A small robot arm turns on a ball bearing that sits on top of four fixed columns. This part joins the columns to the bearing's inner ring. Heights count from its upper face, radii from the turning axis.

- Below: four columns with M3 threads at 15 mm radius, 90° apart.
- Above: the bearing's inner ring, 40 mm bore and 43.6 mm outside, stands on this face. A hub piece inside the bore is screwed down through this part into the columns.
- A ring with a 48 mm bore turns round this part at the same height.
- A servo horn stands still above it. The horn's central boss, 9.2 mm across, dips 0.5 mm below the face, and its centre screw is tightened from underneath.
- Load: the arm's weight and a tilting moment of 2.4 N m.
- Indoors, with splashes of soft drink. 300 a year.

This is a flat washer with holes, so it is laser-cut from 4 mm acrylic, which a damp cloth cleans.

The 43 mm diameter is settled from both sides. It reaches 1.5 mm under the inner ring all round its 40 mm bore, stays inside the ring's 43.6 mm edge, and leaves 2.5 mm to the ring that turns round it.

Four 3.6 mm holes take the M3 screws into the columns. The tilting moment loads a screw with up to 2.4 / 0.03 = 80 N, when the arm points along a diagonal of the columns.

A 10 mm centre hole lets the horn's boss dip in without touching and lets a screwdriver through from below. Four further 3 mm holes at 13.5 mm radius stay empty: the horn must not be fastened here, or the servo's shaft would take thrust.

CAD program (FreeCAD, mm):

```python
"""Bearing disc. Stands on the columns, and carries the inner ring. Its holes for horn screws stay empty, so that the horn floats.
Here z counts from the lower face; the upper face, from which the brief counts heights, is at z = 4."""

import math

import FreeCAD as App
import Part
from FreeCAD import Vector

MEDIUM = 4
HUB_HOLE = 10
M3_HOLE = 3.6
SPARE_HOLE = 3
HORN_SCREW_R = 13.5
COLUMN_R = 15
DISC_D = 43


def polar_holes(diameter, radius, start=0):
    """Four holes through the disc, evenly spaced on a circle."""
    holes = []
    for i in range(4):
        angle = math.radians(start + 90 * i)
        position = Vector(radius * math.cos(angle), radius * math.sin(angle), -1)
        holes.append(Part.makeCylinder(diameter / 2, MEDIUM + 2, position))
    return holes


def horn_holes(diameter):
    """Pilot hole and four screw holes for a cross horn."""
    hub = Part.makeCylinder(HUB_HOLE / 2, MEDIUM + 2, Vector(0, 0, -1))
    return [hub] + polar_holes(diameter, HORN_SCREW_R)


disc = Part.makeCylinder(DISC_D / 2, MEDIUM)
for hole in horn_holes(SPARE_HOLE) + polar_holes(M3_HOLE, COLUMN_R, 45):
    disc = disc.cut(hole)

result = disc
Part.show(result)
```
